A small motor sits mostly inside a vacuum chamber, with its tail outside, and something has to seal the gap round its can. That is this part.

The can is smooth steel, 27.7 mm across. It lies in a round seat of 32.4 mm, concentric with it. The seat is split lengthwise into a tray below and a lid above, so there is a joint line on each side to bridge. Along the motor the tray's wall is only about 1.7 mm thick. The motor goes into the tray first and the lid then closes over it.

The chamber runs at 3 kPa below the outside air. The can gets warm and shakes a little, and the motor is already held at its face, so the seal must not force it sideways. Damp air passes inside. Plan for 100,000 a year.

The gap is (32.4 - 27.7) / 2 = 2.35 mm all round. At 3 kPa a soft seal is enough, and a hard one would push the motor off its mounting. Closed-cell foam keeps damp air from passing through it and fills the small steps at the split.

I cut a ring of 34.2 mm outside and 27 mm bore. Its wall is 3.6 mm thick when free, so the seat squeezes it by about 35%. The bore is 0.7 mm smaller than the can, and the ring stays where it is pushed while the motor is laid in.

It is 6 mm wide, and the tray's wall is about 1.7 mm. The extra 2 mm on each side allows for a ring that isn't placed exactly. A plain ring with square edges comes straight out of sheet with a die, and has no wrong way round.

The part in CadQuery (millimetres):

```python
"""Motor ring. Foam that is stretched over the motor can and seals it in its saddle; drawn free, and squeezed by 35%."""

import cadquery as cq

FOAM_RING_D, FOAM_RING_BORE, FOAM_RING_W = 34.2, 27, 6

result = (
    cq.Workplane("XY")
    .circle(FOAM_RING_D / 2)
    .circle(FOAM_RING_BORE / 2)
    .extrude(FOAM_RING_W)
)
```
